Someone will trip over a charger's lead. Inside the case, this part must hold the lead so that the pull never reaches the terminals.

Datum: the plane of two boss tops, midway between them.

- The lead is 20 mm across with a rubbery jacket. It runs square to the line between the bosses.
- Below it, a ribbed saddle about 11 mm long has a trough of 10 mm radius, centred 0.7 mm above the datum plane.
- The bosses stand 34 mm apart and are piloted for 3.5 mm screws, with heads 6.6 mm across.
- Pull along the lead: 100 N. The jacket must not be cut.
- Inside a closed case at up to 60 °C, for years without retightening.
- 20,000 a year.

Holding a squeeze for years at 60 °C calls for a plastic that creeps little, so the clamp is glass-filled nylon, PA6-GF30, injection moulded.

It is an arch with two flat ears that seat on the bosses. The seats fix the squeeze, whoever tightens the screws. The arch has a 10 mm radius centred 0.7 mm below the datum. With the saddle's centre 0.7 mm above, the opening is 20 − 1.4 = 18.6 mm high. Whether that bite holds 100 N depends on the jacket and has to be tested.

Square edges at the ends of the bore would press 0.7 mm into the lead, drag on it under a pull and could cut the jacket. Each is therefore rounded to a 1 mm radius, which is deeper than the bite. That leaves about 10 mm of the bore's length at full bite. The saddle's ribs press in just as deep, and their edges are square too: the saddle's designer is asked to round them to 0.9 mm, half the ribs' thickness of 1.8 mm.

The arch is 3.5 mm thick and the ears 4 mm, close enough to cool evenly. At 12 mm wide the clamp covers the saddle. The screw heads clear the arch's flanks by 1 mm. The mould parts at the ears' seats, and the outline tapers by 1° from there.

The part in CadQuery (millimetres):

```python
"""Cable clamp."""

from math import radians, tan
import cadquery as cq

CABLE = 20
CLAMP_SPAN = 34
CLAMP_EAR = 4
BITE = 0.7
BORE_ROUND = 1


def pegs(spots, d, tip, root, draft=0.6):
    """Drafted bosses or cored holes: d across at the tip, wider toward the root."""
    root_radius = d / 2 + abs(tip - root) * tan(radians(draft))
    return (
        cq.Workplane("XY", origin=(0, 0, root))
        .pushPoints(spots)
        .circle(root_radius)
        .extrude(tip - root, taper=draft)
    )


clamp = (
    cq.Workplane("XZ")
    .moveTo(0, -BITE)
    .circle(CABLE / 2 + 3.5)
    .extrude(7, both=True)
    .moveTo(0, 0)
    .rect(CLAMP_SPAN + 14, 2 * CLAMP_EAR)
    .extrude(7, both=True)
    .moveTo(0, -BITE)
    .circle(CABLE / 2)
    .extrude(7, both=True, combine="cut")
)
outline = cq.Workplane("XY").slot2D(CLAMP_SPAN + 12, 12).extrude(CABLE, taper=1)
ears = [(s * CLAMP_SPAN / 2, 0) for s in (-1, 1)]
clamp = clamp.intersect(outline).cut(pegs(ears, 3.9, CLAMP_EAR, 0))
bore = clamp.faces("%CYLINDER").faces("<Z")
clamp = bore.edges("<Y or >Y").fillet(BORE_ROUND)  # rounder than the bite is deep, to spare the jacket

result = clamp
```
